Design the moving blade of one-handed pruning shears, which slices live stems up to 15 mm against a fixed hook. Coordinates are for the shut tool, pivot at the origin and jaws along +y. The blade turns on a 7.95 mm journal, from 35 degrees open (toward -x) to 3 degrees past shut. The hook's throat is a 27 mm arc about (-14.5, 29), and its back a 46.9 mm arc about (-26, 19); the edge must pass the first and stay inside the second. A 7 mm pin at (-9.4, -13.4) stops both ends of the stroke. A latch centred on (-14.5, -24.5) props the blade shut at 22.35 mm radius. The handle's socket spans x = 10.9 to 19.7 at y = -48 and 13.3 to 19.4 at y = -82, with a 4 mm rivet at (14.4, -27.3). The hand applies 300 N at y = -110. Wet use; 200,000 a year.

A lasting edge and a tang that takes 300 N both point to hardened tool steel. The blade is blanked from 3 mm O1, hardened to about 57 HRC, ground flat and zinc plated. Steel this hard takes up hydrogen in the zinc bath and can crack later under load, so the blades are baked at 200 °C for 24 hours, starting within three hours of plating. That is below their tempering heat, so they stay hard. Bore and bevels are ground last, so they are true to size.

The edge is a 48.9 mm arc that sweeps past the throat and stays within the hook's back. The main bevel is 12 degrees, which keeps the blade slim in the wood. A honed strip about 0.9 mm wide at 28 degrees makes the edge itself sturdier.

Behind the pivot, a lug with a hollow face of 4.2 mm radius meets the pin at the end of the cut. The rounded heel on the back meets it at full opening, and rests on the latch when shut.

The tang runs to y = -100, near the hand. It is widest at the rivet, where 24.8 N·m gives about 490 MPa beside the hole.

The part in CadQuery (millimetres):

```python
"""Blade. Its sliding face is z = 0."""

from math import atan2, cos, degrees, hypot, radians, sin, tan
import cadquery as cq

BLADE_T = 3
HOOK_T = 4
SQUEEZE = 3
BORE = 8
RIVET_AT = (14.4, -27.3)
FASTENER_HOLE = 4.2
PIN_AT = (-9.4, -13.4)
PIN_D = 7
EDGE_CENTRE, EDGE_R, EDGE_FROM, EDGE_TO = (-32.5, 19.3), 48.9, -15, 47.7
BEVEL, BEVEL_LAND, HONE, HONE_LAND = 12, 0.3, 28, 0.02
SPINE_MID, EYE_R, POINT_R = (-3.7, 26), 13, 0.4
BLADE_HEEL = [(-17.5, -3.7, 1.2), (-9.3, -0.1, 0.8)]
LUG_R, LUG_FROM, LUG_AT, LUG_TO = 4.2, 45, -5, -13  # the lug's hollow face meets the stop pin at LUG_AT and stands clear of its flank
LUG_TIP_R, LUG_TIP_TURN = 0.8, 141
BLADE_REAR = [(0.7, -11.8, 2), (3.5, -14.6, 3), (3.5, -24.2, 1.2)]
BLADE_SHOULDER = [(21, -31, 10), (21, -16.5, 3), (12.5, -1, 3), (14.5, 4, 1)]  # widest at the rivet
TANG_END = -100
TANG = [(19.7, -46, 0), (19.2, TANG_END, 2), (13.5, TANG_END, 2), (13.3, -82, 20), (10.9, -48, 10), (9.7, -25.3, 3)]  # seats in the socket's taper


def polar(centre, radius, angle):
    return centre[0] + radius * cos(radians(angle)), centre[1] + radius * sin(radians(angle))


def upright(at, angle):
    """A vertical plane through this point, its x axis at this angle."""
    return cq.Plane(
        cq.Vector(*at),
        cq.Vector(*polar((0, 0), 1, angle)),
        cq.Vector(*polar((0, 0), 1, angle - 90)),
    )


def xy(corners):
    return [corner[:2] for corner in corners]


def round_corners(sketch, corners):
    for x, y, radius in corners:
        if radius:
            sketch.reset().vertices(cq.selectors.NearestToPointSelector((x, y, 0))).fillet(radius)
    return sketch.reset()


def bevel(centre, radius, start, z, angle):
    """What is ground off along an arc: the top of a convex edge."""
    slope = tan(radians(angle))
    return (
        cq.Workplane(upright(centre, start))
        .polyline([(radius + 1, z - slope), (radius + 1, z + HOOK_T), (radius - HOOK_T / slope, z + HOOK_T)])
        .close()
        .revolve(100, (0, 0, 0), (0, 1, 0))
    )


def blade_outline():
    root, tip = polar(EDGE_CENTRE, EDGE_R, EDGE_FROM), polar(EDGE_CENTRE, EDGE_R, EDGE_TO)
    heel, rear = xy(BLADE_HEEL), BLADE_REAR + TANG[::-1] + BLADE_SHOULDER
    pin = polar((0, 0), hypot(*PIN_AT), degrees(atan2(PIN_AT[1], PIN_AT[0])) + SQUEEZE)  # where the blade meets it at the end of the stroke
    hollow = polar(pin, PIN_D / 2 - LUG_R, LUG_AT)
    lug = [polar(hollow, LUG_R, angle) for angle in (LUG_FROM, LUG_AT, LUG_TO)]
    lug_tip = polar(hollow, LUG_R + LUG_TIP_R, LUG_TO)
    lug_tip_from = LUG_TO + 180
    outline = (
        cq.Workplane("XY")
        .moveTo(*root)
        .threePointArc(polar(EDGE_CENTRE, EDGE_R, (EDGE_FROM + EDGE_TO) / 2), tip)
        .threePointArc(SPINE_MID, heel[0])
        .lineTo(*heel[1])
        .radiusArc(lug[0], -EYE_R)
        .threePointArc(lug[1], lug[2])
        .threePointArc(
            polar(lug_tip, LUG_TIP_R, lug_tip_from + LUG_TIP_TURN / 2),
            polar(lug_tip, LUG_TIP_R, lug_tip_from + LUG_TIP_TURN),
        )
        .polyline(xy(rear), includeCurrent=True)
        .close()
    )
    return round_corners(cq.Sketch().face(outline.val()), BLADE_HEEL + rear + [(*tip, POINT_R)])


blade = (
    cq.Workplane("XY")
    .placeSketch(blade_outline())
    .extrude(BLADE_T)
    .pushPoints([(0, 0)])
    .circle(BORE / 2)
    .cutThruAll()
    .pushPoints([RIVET_AT])
    .circle(FASTENER_HOLE / 2)
    .cutThruAll()
    .cut(bevel(EDGE_CENTRE, EDGE_R, EDGE_FROM, BEVEL_LAND, BEVEL))
    .cut(bevel(EDGE_CENTRE, EDGE_R, EDGE_FROM, HONE_LAND, HONE))
)

result = blade
```
